The patient's foot rests in this tray on a knee trainer. The datum is its swivel axis, level with the ankle.

Behind it is a 4 mm steel web with a 15.3 mm bore and a 1 mm rubber washer, 66 mm across. The web has curved slots, 8.5 mm wide and 25 mm from the axis toward toes and heel, which limit the swing to 20 degrees each way. A 3 mm clamping plate behind the web must turn with the tray, through 8.3 mm holes at the same 25 mm, and an M6 hand knob draws it all together. The bracket's cheeks are 172 mm apart, and a strut passing under the heel leaves, at the sole, about 64 mm below the axis at the tray's sides and 70 mm near its middle, and more further up the leg. The foot pushes with 150 N, 130 mm toward the toes. Straps must hold it at toes and instep. Wiped between patients; 1,000 a year.

A heel cup, strap slots and swivel stops in one piece ask for moulding, and the toe-end load asks for glass-filled nylon.

The tray is 240 × 114 mm. Heel walls 46 mm deep hold the heel, then slope down to an 8 mm edge. The toe end is open, so longer feet can overhang. Swung 20 degrees, the heel's lower corner comes near the middle, 67 mm below the axis at the sole, and clears the strut by about 3 mm; the rim there comes to 71 mm, but 43 mm further up, where there is more room. Where the heel walls end, 150 N × 90 mm = 13.5 N m acts on the 4 mm floor and its turned-out rim: about 39 MPa. Two slots on each side of the rim, 88 and 48 mm long, let the straps find their own place.

A 15 mm boss, 4.4 mm long, turns in the web and stays short of its far face, so the knob squeezes the rubber. It holds an M6 insert whose head sits in a recess inside the tray and can't pull through. Two hollow 8 mm pegs run on through the slots into the clamping plate. They stop the swing, and they turn the plate so that the knob isn't undone.

The part in build123d (millimetres):

```python
"""Foot tray, lying on its sole: z is the swivel axis, from the sole's underside toward the leg, and y points to the toes."""

from math import radians, tan
from build123d import *

SIDES = (-1, 1)
WASHER_T = 1
WASHER_SQUEEZE = 0.6
BRACKET_T = 4
TRAY_WALL, TRAY_FLOOR, TRAY_HALF, TRAY_RIM, TRAY_HEEL, TRAY_TOE = 3, 4, 48, 57, -58, 180
TRAY_EDGE, HEEL_DEPTH, HEEL_FLAT, HEEL_END, HEEL_R, HEEL_RIM_R = 8, 46, -18, 40, 12, 16
TRAY_SLOTS, TRAY_SLOT_X, TRAY_SLOT_W = [(125, 88), (11, 48)], 52.5, 3  # middle and length: in the rim, for the toe strap and the instep strap
SWIVEL_D, SWIVEL_PEG_D, SWIVEL_PEG_R, SWIVEL_PLATE_T = 15, 8, 25, 3
INSERT_D = 8
INSERT_HEAD = 12
INSERT_HEAD_T = 1.2


def rod(d, z0, z1, draft=0, x=0, y=0):
    """A round post from z0 to z1 that narrows toward z1 by its draft."""
    plane, r = Plane((x, y, z0), z_dir=(0, 0, z1 - z0)), d / 2
    return Solid.make_cone(r, r - abs(z1 - z0) * tan(radians(draft)), abs(z1 - z0), plane) if draft else Solid.make_cylinder(r, abs(z1 - z0), plane)


def slab(x0, x1, y0, y1, z0, z1):
    return Solid.make_box(abs(x1 - x0), abs(y1 - y0), abs(z1 - z0), Plane((min(x0, x1), min(y0, y1), min(z0, z1))))


SWIVEL_PEGS = [(0, side * SWIVEL_PEG_R) for side in SIDES]


def under_rim(drop, reach=100):
    """All that lies under the foot tray's rim, lowered by drop."""
    line = [(TRAY_HEEL - reach, HEEL_DEPTH), (HEEL_FLAT, HEEL_DEPTH), (HEEL_END, TRAY_EDGE), (TRAY_TOE + reach, TRAY_EDGE)]
    with BuildPart() as part:
        with BuildSketch(Plane.YZ):
            Polygon(*[(y, z - drop) for y, z in line], (TRAY_TOE + reach, -reach), (TRAY_HEEL - reach, -reach), align=None)
        extrude(amount=TRAY_RIM + reach, both=True)
    return part.part


def tray_tub(inset=0, floor=0):
    with BuildPart() as part:
        for z in (floor, HEEL_DEPTH + 1):
            grow = z * tan(radians(1.5)) - inset
            with BuildSketch(Plane.XY.offset(z)):
                with Locations((0, TRAY_HEEL - grow)):
                    RectangleRounded(2 * (TRAY_HALF + grow), TRAY_TOE - TRAY_HEEL + 20, HEEL_R + grow, align=(Align.CENTER, Align.MIN))
        loft()
        fillet(part.edges().group_by(Axis.Z)[0], 6 - inset)
    return part.part


SWIVEL_H = WASHER_T + BRACKET_T - WASHER_SQUEEZE


def tray_room():
    """The tray's inside, with the seat of the insert's head."""
    return tray_tub(TRAY_WALL, TRAY_FLOOR) + rod(INSERT_HEAD + 0.4, TRAY_FLOOR + 1, TRAY_FLOOR - INSERT_HEAD_T, 2)


with BuildPart() as part:
    with BuildSketch() as plan:
        Polygon((-TRAY_RIM, TRAY_HEEL - 2), (TRAY_RIM, TRAY_HEEL - 2), (TRAY_RIM, TRAY_TOE), (-TRAY_RIM, TRAY_TOE), align=None)
        fillet(plan.vertices().group_by(Axis.Y)[0], HEEL_RIM_R)
        fillet(plan.vertices().group_by(Axis.Y)[-1], 2)
    extrude(amount=HEEL_DEPTH)
    add(under_rim(TRAY_WALL), mode=Mode.SUBTRACT)
    add(tray_tub())
    add(under_rim(0), mode=Mode.INTERSECT)
    add([tray_room(), slab(-TRAY_RIM, TRAY_RIM, TRAY_TOE, 2 * TRAY_TOE, -1, HEEL_DEPTH)], mode=Mode.SUBTRACT)
    with BuildSketch():
        for y, length in TRAY_SLOTS:
            with Locations(*[(side * TRAY_SLOT_X, y) for side in SIDES]):
                SlotOverall(length, TRAY_SLOT_W, rotation=90)
    extrude(amount=HEEL_DEPTH, mode=Mode.SUBTRACT)
    add(rod(SWIVEL_D, 0, -SWIVEL_H, 0.5))
    add(rod(INSERT_D - 0.08, -SWIVEL_H, TRAY_FLOOR), mode=Mode.SUBTRACT)
    for x, y in SWIVEL_PEGS:
        add(rod(SWIVEL_PEG_D, 0, -SWIVEL_H - SWIVEL_PLATE_T, 0.5, x, y))
        add(rod(SWIVEL_PEG_D / 2, -SWIVEL_H - SWIVEL_PLATE_T, 0, 2, x, y), mode=Mode.SUBTRACT)

result = part.part
```
